The lamp under a show drone is a flat board of bright LEDs. It needs a cover that blends them into one soft patch of light, seen from below and from the side.

Datum: underside of the metal plate that carries the board, centre of the board, y to the left, in mm.
- Board 52 x 32, on a pad of 53 x 33; its lower face is 1.25 down.
- A socket hangs to 5.5 down. Its plug, 8.75 wide, goes in from the left at x = -15.75 after the cover is on.
- Fixing points for 2.2 mm screws: (±32.25, ±22).
- The plate reaches to y = ±26.2, but a cut-out for the plug's lead, 10 wide, runs in from its left edge to y = 20.4.
- The ground is 15.7 down; stay at least 5 above it.
- LEDs take 9.4 W; most of the heat leaves through the plate.
- Dew and light rain.
- 2,000 a year.

Milky polycarbonate scatters the light and withstands warmth and knocks near the ground. It is injection moulded as a shallow dome with a 1.2 mm wall.

The dome is 58 x 38 mm at the plate and 7.7 mm deep, so it stays 8 mm above the ground. Inside, the floor is 6.5 mm down, 1 mm below the socket. The sides lean in by 10°, which releases the moulding and lets light out sideways, and the lower edge is rounded by 2.8 mm.

Four ears, 6 mm wide and 1.4 mm thick, reach out to the screws, which keeps the holes clear of the lit area. A notch 9.6 mm wide and 5.7 mm high in the left wall admits the plug; the plate above shelters it, though it reaches only 1.4 mm past the wall there, up to the cut-out for the lead. Water can still get in there, and two 5 mm weep holes near the ends of the floor let it out. In a hole of 1.5 mm, surface tension can hold 4 x 0.072 / (9,810 x 0.0015) = 0.020 m of water, and at most 2 mm stands over it: 1.2 in the hole and 0.8 on the floor, before the notch spills. 5 mm is a usual least size for a lamp's drain. It can still hold 4 x 0.072 / (9,810 x 0.005) = 0.006 m at rest, three times what stands there, so some water may hang on until a jolt or a brisk take-off, at about 2 g upward, makes it three times as heavy and shakes it out. The two holes take about 2% of the floor, so nearly all the light still passes through the milky plastic, but from close below a bare LED may show through a hole as a brighter spot.

The model, in CadQuery:

```python
"""Diffuser. z = 0 is the ground; the brief's datum, the underside of the plate, is at z = HEAT_Z, 15.7 up."""

import math
import cadquery as cq

HULL_SCREWS = [(x, y) for x in (-21.5, 43) for y in (-22, 22)]
TAPPING_CLEAR = 2.4
HULL_Z = 19
LEAD_X = -5
LAMP_X = (HULL_SCREWS[0][0] + HULL_SCREWS[-1][0]) / 2
HEAT_T = 0.8
HEAT_GAP = 2.5
HEAT_Z = HULL_Z - HEAT_GAP - HEAT_T
DOME, DOME_R, DOME_Z, DOME_TAPER, DOME_EDGE, DIFFUSER_WALL = (58, 38), 6.5, 8, 10, 2.8, 1.2
DIFFUSER_EAR, DIFFUSER_EAR_T, DIFFUSER_NOTCH, WEEP_D = 6, 1.4, (9.6, 5.7), 5  # much narrower weep holes would hold their water

LAMP_HOLES = [(x - LAMP_X, y) for x, y in HULL_SCREWS]


def dome(inset):
    outline = (
        cq.Sketch()
        .rect(DOME[0] - 2 * inset, DOME[1] - 2 * inset)
        .vertices()
        .fillet(DOME_R - inset)
    )
    return (
        cq.Workplane(cq.Plane(origin=(0, 0, HEAT_Z), xDir=(1, 0, 0), normal=(0, 0, -1)))
        .placeSketch(outline)
        .extrude(HEAT_Z - DOME_Z - inset, taper=DOME_TAPER)
        .faces("<Z")
        .edges()
        .fillet(DOME_EDGE - inset)
    )


def plug_notch():
    """The lamp's plug goes in through it, sheltered by the heat plate."""
    return (
        cq.Workplane("XY", origin=(LEAD_X - LAMP_X, DOME[1] / 2 - 1, HEAT_Z - DIFFUSER_NOTCH[1]))
        .rect(DIFFUSER_NOTCH[0], 6)
        .extrude(DIFFUSER_NOTCH[1], taper=-3)
    )


diffuser = dome(0)
for x, y in LAMP_HOLES:
    root = (x - math.copysign(DIFFUSER_EAR + 1, x), y - math.copysign(DIFFUSER_EAR + 1, y))
    ear = (
        cq.Workplane("XY", origin=(0, 0, HEAT_Z))
        .center((x + root[0]) / 2, (y + root[1]) / 2)
        .slot2D(math.dist(root, (x, y)) + DIFFUSER_EAR, DIFFUSER_EAR, math.copysign(45, x * y))
        .extrude(-DIFFUSER_EAR_T)
    )
    diffuser = diffuser.union(ear)

screw_holes = (
    cq.Workplane("XY", origin=(0, 0, HEAT_Z))
    .pushPoints(LAMP_HOLES)
    .circle(TAPPING_CLEAR / 2)
    .extrude(-DIFFUSER_EAR_T)
)
weep_holes = (
    cq.Workplane("XY", origin=(0, 0, DOME_Z))
    .pushPoints([(sx * (DOME[0] / 2 - DOME_R), 0) for sx in (-1, 1)])
    .circle(WEEP_D / 2)
    .extrude(DIFFUSER_WALL)
)

result = (
    diffuser.cut(screw_holes)
    .cut(dome(DIFFUSER_WALL))
    .cut(plug_notch())
    .cut(weep_holes)
)
```
